Outer body of a robotic mower: it sheds rain, hides the chassis and passes every bump above its hem to sensors; the wheel motors' current reports what it misses. Datum: ground under the drive axle, nose toward −x, mm.

- Shifts 5.1 to 5.5, by direction, and rises 4
- Four ball studs, M5 thread-forming, seats z 175 at (−318,±91), (129,±76)
- Magnets Ø10x5 facing down at (−362,0) z 165 and (70,0) z 197; fixed rings round them, 24 wide inside, reach 7 above those faces and may end the travel
- Tyres Ø205, axis z 102.5, y ±142 to ±186
- Rigid nose to x −409, z 135
- Lid and stop button, x −303 to 27, y to ±79, stay reachable
- Rain sensor's two plates, 14x30 at (39,±18), z 201, lie open to the rain
- Red trim on top, 2.9 mm screws from below: (−345,±30), (−250,±105), (−130,±124), (−20,±118), (72,±70)
- Within 640x430x260
- Sun, hail, 0.3 m/s knocks; dark grey, unpainted; 20,000 a year

ASA coloured through stands years of sun without paint, and one large moulding leaves no seams for rain. The wall is 3 mm. A crease runs round the body where side meets top and stiffens both.

The float sets the gaps. Wheel arches have a radius of 117 mm, 14.5 more than the tyres, so 9 mm remain when the shell is pushed fully over. The opening clears lid and button in the same way, and its edge turns down as a sloping wall, which stiffens it.

The hem rises from 66 mm at the tail to 142 mm at the nose, over the rigid nose. The shell leads that nose by 7.7 mm in the middle and by 6 mm near y ±55, more than its full travel of 5.5 mm, so a wall or post moves it the whole way first. A front 6 mm further back leads by only 1.7 mm in the middle and by nothing near y ±55, and a wall or post can then stop on the nose before the shell has moved.

Everything else hangs inside: bosses with 4.2 mm holes for the studs, cups for the trim's screws, and two 14 mm magnet bosses. Both end the shell's travel against their rings; the nose boss is the longer one, so four ribs brace it. The gate stands on a small pad under the trim, where its mark is hidden.

CAD program (FreeCAD, mm):

```python
"""Shell. The floating body: its wall, with the bosses and ribs that hang under it, cut off along the hem and the wheel arches."""

import math
import FreeCAD as App
import Part
from FreeCAD import Vector

AXLE_Z = 102.5
WALL, THIN = 3, 2.5
CLEAR_3 = 3.3
BOSS_3 = 6.5
FOOT_Z, LEDGE_Z, WAIST_Z = 55, 134, 154
CREASE = (
    [(-416, 0, 168), (-409, 48, 169), (-385, 100, 171), (-333, 143, 173), (-264, 171, 177), (-181, 184, 180)],
    [(-181, 184, 180), (-140, 186, 201), (-80, 188, 219), (-10, 188, 226), (50, 186, 221), (95, 181, 204), (122, 174, 184)],
    [(122, 174, 184), (138, 157, 182), (145, 125, 181)],
    [(145, 125, 181), (147, 62, 181), (148, 0, 181)],
)
FOOT = (
    [(-419, 0), (-412, 49), (-387.5, 102), (-335, 145.5), (-265, 174), (-181, 187.5)],  # leads the rigid nose by more than the shell's travel
    [(-181, 187.5), (-140, 190.5), (-80, 192), (-10, 193), (50, 193), (95, 192.5), (126, 190)],
    [(126, 190), (151, 167), (160, 128)],
    [(160, 128), (162, 63), (163, 0)],
)
TRIM_EDGE = (
    [(-375, 0, 198), (-368, 42, 199), (-343, 84, 201), (-284, 116, 204), (-200, 136, 208), (-119, 151, 212)],
    [(-119, 151, 212), (-69, 154, 223), (-9, 152, 228), (43, 145, 223), (85, 128, 210)],
    [(85, 128, 210), (95, 106, 211), (103, 83, 212)],
    [(103, 83, 212), (92, 43, 215), (88, 0, 216)],
)
MOUTH = (
    [(-330, 0, 209), (-322, 34, 210), (-291, 67, 212), (-224, 92, 217), (-140, 102, 221), (-60, 96, 222)],
    [(-60, 96, 222), (-30, 86, 223), (-6, 73, 223), (9, 57, 223)],
    [(9, 57, 223), (29, 53, 223), (46, 38, 222)],
    [(46, 38, 222), (55, 20, 222), (58, 0, 222)],
)
CREASE_BLEND = 3
FUNNEL_LEAN, FUNNEL_Z, FUNNEL_RISE = 5, 205, 0.022  # the wall round the opening, and the plane on which it ends
HEM = [(-420, 142), (-380, 140.5), (-333, 136.5), (-262, 129.5), (-181, 119.5), (-135, 113.5)]
ARCH_R, SKIRT_Z, ARCH_LIP = 117, 66, 22
WELL_WALL = [(-100, 133), (52, 133), 191]  # inboard of each wheel: its ends and its lower edge
SHELL_GATE = (-10, 144, 228.05)  # the pad under the trim on which the sprue stands
TRIM_SCREWS = [(-345, 30), (-250, 105), (-130, 124), (-20, 118), (72, 70)]
POSTS = [(-318, 91), (129, 76)]
STUD_SEAT = 175
BUMP_X = -362
BUMP_Z = 165
TAIL_X = 70
TAIL_Z = 197
BUMP_BOSS = 14


def sides(points):
    """Each point, and its mirror image across the middle plane."""
    return [(p[0], s * p[1], *p[2:]) for p in points for s in (-1, 1)]


def whole(half):
    """A closed outline, anticlockwise, from the points of one side."""
    return [(p[0], -p[1], *p[2:]) for p in half] + [p for p in half[::-1] if p[1]]


def polar(r, degrees, x=0, y=0):
    return x + r * math.cos(math.radians(degrees)), y + r * math.sin(math.radians(degrees))


def lean(height, degrees):
    """What a drafted wall moves over its height."""
    return height * math.tan(math.radians(degrees))


def moved_in(points, inset):
    """The corners of an anticlockwise polygon after its sides have moved inward."""
    flat = [Vector(p[0], p[1], 0) for p in points]
    corners = []
    for before, here, after in zip(flat[-1:] + flat, flat, flat[1:] + flat[:1]):
        a, b = (here - before).normalize(), (after - here).normalize()
        corners.append(here + Vector(-a.y - b.y, a.x + b.x, 0) * (inset / (1 + a.dot(b))))
    return corners


def outline(points, z=0, inset=0):
    """A level outline: an anticlockwise polygon of (x, y), moved inward by inset."""
    corners = [p + Vector(0, 0, z) for p in moved_in(points, inset)]
    return Part.makePolygon(corners + corners[:1])


def tapered(points, root, tip, draft=1):
    """A drafted block that has its outline at the tip, and widens toward the root."""
    return Part.makeLoft([outline(points, root, -lean(abs(tip - root), draft)), outline(points, tip)], True, True)


def peg(x, y, root, tip, d, draft=0.75):
    """A drafted boss or core pin: d across at the tip."""
    base, way, length = Vector(x, y, root), Vector(0, 0, math.copysign(1, tip - root)), abs(tip - root)
    if draft:
        return Part.makeCone(d / 2 + lean(length, draft), d / 2, length, base, way)
    return Part.makeCylinder(d / 2, length, base, way)


def pin(x, y, z0, z1, d):
    return peg(x, y, z0, z1, d, 0)


def cored(x, y, mouth, end, d):
    """A hole with the least draft, d across at half its depth."""
    return peg(x, y, mouth, end, d - lean(abs(end - mouth), 0.5), 0.5)


def rib(a, b, root, tip, t=1.6):
    """A drafted rib from a to b, t thick at its tip."""
    n = Vector(a[1] - b[1], b[0] - a[0], 0).normalize() * (t / 2)
    return tapered([(a[0] - n.x, a[1] - n.y), (b[0] - n.x, b[1] - n.y), (b[0] + n.x, b[1] + n.y), (a[0] + n.x, a[1] + n.y)], root, tip, 0.6)


def spline(points, parameters):
    line = Part.BSplineCurve()
    line.interpolate(Points=points, Parameters=parameters)
    return line.toShape()


def curve(points):
    """A smooth line through points."""
    run = [0]
    for a, b in zip(points, points[1:]):
        run.append(run[-1] + math.dist(a[:2], b[:2]))
    return spline([Vector(*p) for p in points], [s / run[-1] for s in run])


def rail(runs, inset=0, drop=0, level=None):
    """A closed line round the mower, kinked where its runs meet; level gives z from x."""
    half = [runs[0][0], *(p for run in runs for p in run[1:])]
    ring = whole(half)
    ring = [(v.x, v.y, level(v.x) if level else p[2] - drop) for p, v in zip(ring, moved_in(ring, inset))]
    a = len(runs[0]) - 1
    b = a + len(runs[1]) - 1
    c = b + len(runs[2]) - 1
    knots = [-a, a, b, c, len(ring) - c, len(ring) - b, len(ring) - a]
    return Part.Wire([curve([ring[k] for k in range(i, j + 1)]) for i, j in zip(knots, knots[1:])])


def spaced(edge, count):
    """Points at equal distances along an edge, its ends included."""
    points = edge.discretize(Number=count)
    return [edge.valueAt(edge.FirstParameter), *points[1:-1], edge.valueAt(edge.LastParameter)]


def blend_rails(before, corner, after, reach):
    """The three rails of a blend that rounds over the middle one of three."""
    rows, steps = ([], [], []), [k / 16 for k in range(17)]
    for runs in zip(before.Edges, corner.Edges, after.Edges):
        sections = []
        for a, b, c in zip(*(spaced(run, len(steps)) for run in runs)):
            down, up = (a - b).normalize() * reach, (c - b).normalize() * reach
            sections.append((b + down, b + (down + up) * 0.25, b + up))
        for row, points in zip(rows, zip(*sections)):
            row.append(spline(list(points), steps))
    return [Part.Wire(row) for row in rows]


def bands(rails):
    """The ruled faces from each rail to the next."""
    return [face for a, b in zip(rails, rails[1:]) for face in Part.makeLoft([a, b], False, True).Faces]


def closed(faces):
    skin = Part.makeCompound(faces)
    skin.sewShape()
    solid = Part.Solid(skin.Shells[0])
    if not solid.isValid():
        solid.fix(1e-7, 1e-7, 1e-7)
    return solid


def height_of(shape, x, y):
    """Where a plumb line first meets a shape, from below."""
    plumb = Part.makeLine(Vector(x, y, 0), Vector(x, y, 300))
    return min(v.Z for v in plumb.common(shape).Vertexes)


def magnet_seat(x, y, mouth, end, d=6, t=3):
    """A pocket for a glued disc magnet, and the core that hollows its boss behind it."""
    way = math.copysign(1, end - mouth)
    return pin(x, y, mouth - way, mouth + way * t, d + 0.1).fuse(peg(x, y, mouth + way * (t - 0.5), end, d - 1 - 2 * lean(abs(end - mouth), 0.5), 0.5))


SHELL_MAGNETS = [(BUMP_X, BUMP_Z), (TAIL_X, TAIL_Z)]


def side_rails():
    """Foot, ledge and waist of the side wall: straight up to the crease, but for the step round the tail."""
    foot = [[(x, y, FOOT_Z) for x, y in run] for run in FOOT]
    ledge, waist = [], []
    for k, (low, high) in enumerate(zip(foot, CREASE)):
        for rails, z, nose_share, tail_share in ((ledge, LEDGE_Z, 0.84, 0.2), (waist, WAIST_Z, 0.92, 0.94)):
            run = []
            for i, (p, q) in enumerate(zip(low, high)):
                tail = (z - FOOT_Z) / (q[2] - FOOT_Z)
                share = nose_share if k == 0 else nose_share + (tail - nose_share) * i / (len(low) - 1) if k == 1 else tail
                out = tail_share if k == 3 or k == 2 and i else share
                run.append((p[0] + (q[0] - p[0]) * out, p[1] + (q[1] - p[1]) * out, p[2] + (q[2] - p[2]) * share))
            rails.append(run)
    return foot, ledge, waist


def shell_rails(depth, lift=0):
    """The shell's lines from foot to opening, depth under its outer face."""
    foot, ledge, waist = side_rails()
    return [
        rail(foot, depth), rail(ledge, depth, depth / 4), rail(waist, depth, depth / 4), rail(CREASE, depth, depth * 0.7), rail(TRIM_EDGE, depth / 3, depth),
        rail(MOUTH, -depth, depth), rail(MOUTH, FUNNEL_LEAN - depth, level=lambda x: FUNNEL_Z + FUNNEL_RISE * x + lift),
    ]


def shell_core(lift=0.3):
    """All that lies under the middle of the shell's wall."""
    rails = shell_rails(WALL / 2, lift)
    return closed([Part.Face(rails[0]), *bands(rails), Part.Face(rails[-1])])


def under_hem(reach=260):
    """All that lies under the shell's lower edge and in its wheel arches."""
    hem = [(x, 0, z) for x, z in HEM]
    r, (x, _, z), low = ARCH_R, hem[-1], FOOT_Z - 30
    knee, back = polar(r, 167, 0, AXLE_Z), (r, 0, AXLE_Z)
    knee = (knee[0], 0, knee[1])
    ends = [back, (r + 1.3, 0, SKIRT_Z), (reach, 0, SKIRT_Z), (reach, 0, low), (-2 * reach, 0, low), (-2 * reach, 0, hem[0][2]), hem[0]]
    bend = Part.BezierCurve()
    bend.setPoles([Vector(x, 0, z), Vector(-117.5, 0, z - 2.3), Vector(*knee)])
    arch = Part.Arc(Vector(*knee), Vector(0, 0, AXLE_Z + r), Vector(*back))
    edges = [curve(hem), bend.toShape(), arch.toShape(), *Part.makePolygon([Vector(*p) for p in ends]).Edges]
    side = Part.Face(Part.Wire(edges)).translated(Vector(0, 160, 0)).extrude(Vector(0, reach - 160, 0))
    middle = [hem[-1], (-100, 0, z), (-100, 0, SKIRT_Z), *ends[2:]]
    centre = Part.Face(Part.Wire([curve(hem), *Part.makePolygon([Vector(*p) for p in middle]).Edges]))
    centre = centre.translated(Vector(0, -160, 0)).extrude(Vector(0, 320, 0))
    return side.fuse([side.mirror(Vector(0, 0, 0), Vector(0, 1, 0)), centre])


def shell_skin():
    """The bare wall, rounded over along the crease."""
    outer, inner = shell_rails(0), shell_rails(WALL)
    blend = blend_rails(*outer[2:5], CREASE_BLEND)
    rounded = Part.makeLoft(blend, False, False, False, 8).Faces
    return closed([*bands([*outer[:3], blend[0]]), *rounded, *bands([blend[2], *outer[4:], *inner[::-1], outer[0]])])


def trim_seats(skin):
    """Each trim screw: x, y, and the level on which the trim's boss stands."""
    return [(x, y, round(height_of(skin, x, abs(y))) - 7) for x, y in sides(TRIM_SCREWS)]


skin = shell_skin()
core = shell_core()
seats = trim_seats(skin)

lip = rib((ARCH_R + 2.6, 191 - ARCH_LIP), (ARCH_R + 2.6, 200), 200, FOOT_Z + 1, 1.2)  # closes the back of a wheel arch
inside = [lip, lip.mirror(Vector(0, 0, 0), Vector(0, 1, 0))]
# Wheel well walls, cups for the trim's screws, and bosses for the ball studs and the two magnets
inside += [rib((WELL_WALL[0][0], s * WELL_WALL[0][1]), (WELL_WALL[1][0], s * WELL_WALL[1][1]), 235, WELL_WALL[2], 1.3) for s in (-1, 1)]
inside += [peg(x, y, 235, seat - THIN, 11.5) for x, y, seat in seats]
inside += [peg(x, y, 220, STUD_SEAT, 9.5) for x, y in sides(POSTS)]
inside += [peg(x, 0, 230, z, BUMP_BOSS) for x, z in SHELL_MAGNETS]
inside += [rib(polar(BUMP_BOSS / 2 - 1, a, BUMP_X), polar(24, a, BUMP_X), 220, BUMP_Z + 15, 1.3) for a in (0, 90, 180, 270)]
shell = skin.fuse([solid for feature in inside for solid in feature.common(core).Solids])
shell = shell.fuse(peg(*SHELL_GATE[:2], SHELL_GATE[2] - 2.5, SHELL_GATE[2], 7, 3))
shell = shell.cut([peg(x, y, 240, seat, BOSS_3 + 0.6) for x, y, seat in seats])
shell = shell.cut([pin(x, y, seat - WALL, seat + 1, CLEAR_3) for x, y, seat in seats])
shell = shell.cut([cored(x, y, STUD_SEAT - 1, height_of(skin, x, y) - 0.3, 4.2) for x, y in sides(POSTS)])
shell = shell.cut([magnet_seat(x, 0, z, height_of(skin, x, 0) - 1.5, 10, 5) for x, z in SHELL_MAGNETS])
shell = shell.cut(under_hem())

result = shell
Part.show(result)
```
